- Hides the bare metal end of a robot's shin on the inner side of the knee. One per leg, 80 a year.
- All sizes are from the knee's axis and the shin plate's inner face.
- The shin plate is 8 mm thick: a disc of 47 mm radius whose edges run straight to a width of 44 mm at 58 below the axis. From about 54 down its edge flares out again into the calf.
- It has two M3 threaded holes, 36 mm above and below the axis.
- A fixed 10 mm pin on the axis stands 1 mm out of the plate. The plate and this cover turn round it by 135 degrees.
- The thigh's cover leaves an arch of 57 mm radius round the axis. It is open below and behind, where the shin swings, so what lies further down the shin may reach beyond that radius.
- No load but knocks. Indoors.

This is a lid over a plate that turns inside an arch, so it follows the plate's outline closely. It is sintered from nylon and painted, as 80 a year would not repay a mould.

The face is 3 mm thick, with a 2 mm rounded edge. A 2.2 mm skirt with 0.3 mm of play hides the plate's rim. That makes a radius of 49.5 mm and leaves 7.5 to the thigh's arch. The skirt starts 0.5 mm above the plate's inner face. It stops 52 mm below the axis, before the plate flares, while the face runs on to 58.

The fixed pin must not rub. A blind pocket in the underside, 12 mm across and 1.5 deep, clears it by 1 mm round and 0.5 at its end, and leaves the outside closed. Two countersunk M3 screws go into the plate's holes.

CAD program (build123d, mm):

```python
"""Inner knee cover. The knee's axis is z, the shin plate's inner face is z = 0, and x runs down the shin."""

import math
from build123d import *

CLEARANCE = {2: 2.4, 2.5: 2.9, 3: 3.4, 4: 4.5, 5: 5.5, 6: 6.6, 8: 9, 10: 11}
SUNK_HEAD = 2.24  # ISO 10642 head, in thread diameters
WALL = 2.2
SKIN = 3
PLAY = 0.3
LEG_T = 8
KNEE_DISC = 47
SHIN_STEP = (58, 70)
SHIN_NECK = 22
KNEE_PIN = (10, 18)
Z = Vector(0, 0, 1)
FAR = 400  # beyond any piece


def at(origin, z=Z, x=None):
    """A place, by where its origin lies and where its z and x axes point."""
    return Location(Plane(origin, x_dir=x, z_dir=z))


def polar(radius, degrees):
    return radius * math.cos(math.radians(degrees)), radius * math.sin(math.radians(degrees))


def paddle(radius, length, half):
    """A circle round the origin whose tangents run to a square end at x = length."""
    touch = polar(radius, math.degrees(math.atan2(half, length) + math.acos(radius / math.hypot(length, half))))
    with BuildSketch(mode=Mode.PRIVATE) as sketch:
        with BuildLine():
            Polyline((touch[0], -touch[1]), (length, -half), (length, half), touch)
            ThreePointArc(touch, (-radius, 0), (touch[0], -touch[1]))
        make_face()
    return sketch.sketch


def block(x0, x1, y0, y1, z0, z1, mode=Mode.ADD):
    with Locations(((x0 + x1) / 2, (y0 + y1) / 2, (z0 + z1) / 2)):
        Box(abs(x1 - x0), abs(y1 - y0), abs(z1 - z0), mode=mode)


def bored(places, *section):
    """Cuts a hole of the half section (radius, depth) down from each place."""
    cutter = Solid.revolve(Face(Wire.make_polygon([(0, 0, 0), *((r, 0, -depth) for r, depth in section), (0, 0, -section[-1][1])])), 360, Axis.Z)
    with Locations(*places):
        add(cutter, mode=Mode.SUBTRACT)


def drilled(places, d, depth):
    bored(places, (d / 2, 0), (d / 2, depth))


def countersunk(places, thread, depth):
    head, hole = SUNK_HEAD * thread / 2, CLEARANCE[thread] / 2
    bored(places, (head, 0), (hole, head - hole), (hole, depth))


def plate_cover(outside, inside, thick, screws, edge=2):
    """A lid with a rounded edge whose skirt hides the plate's rim."""
    with BuildPart() as part:
        extrude(Pos(0, 0, 0.5) * outside, thick + SKIN - 0.5)
        fillet(part.edges().group_by(Axis.Z)[-1], edge)
        extrude(inside, thick, mode=Mode.SUBTRACT)
        countersunk([(*p, thick + SKIN) for p in screws], 3, SKIN)
    return part.part


KNEE_COVER_SCREWS = ((36, 0), (-36, 0))
eye = KNEE_PIN[0] + 2
depth = SKIN / 2

skirt = WALL + PLAY
with BuildPart() as part:
    add(plate_cover(paddle(KNEE_DISC + skirt, SHIN_STEP[0], SHIN_NECK + skirt + PLAY), paddle(KNEE_DISC + PLAY, SHIN_STEP[0] + 0.01, SHIN_NECK + 2 * PLAY), LEG_T, KNEE_COVER_SCREWS))
    block(SHIN_STEP[0] - 6, FAR, -FAR, FAR, 0, LEG_T, Mode.SUBTRACT)
    drilled([at((0, 0, LEG_T), -Z)], eye, depth)

result = part.part
```
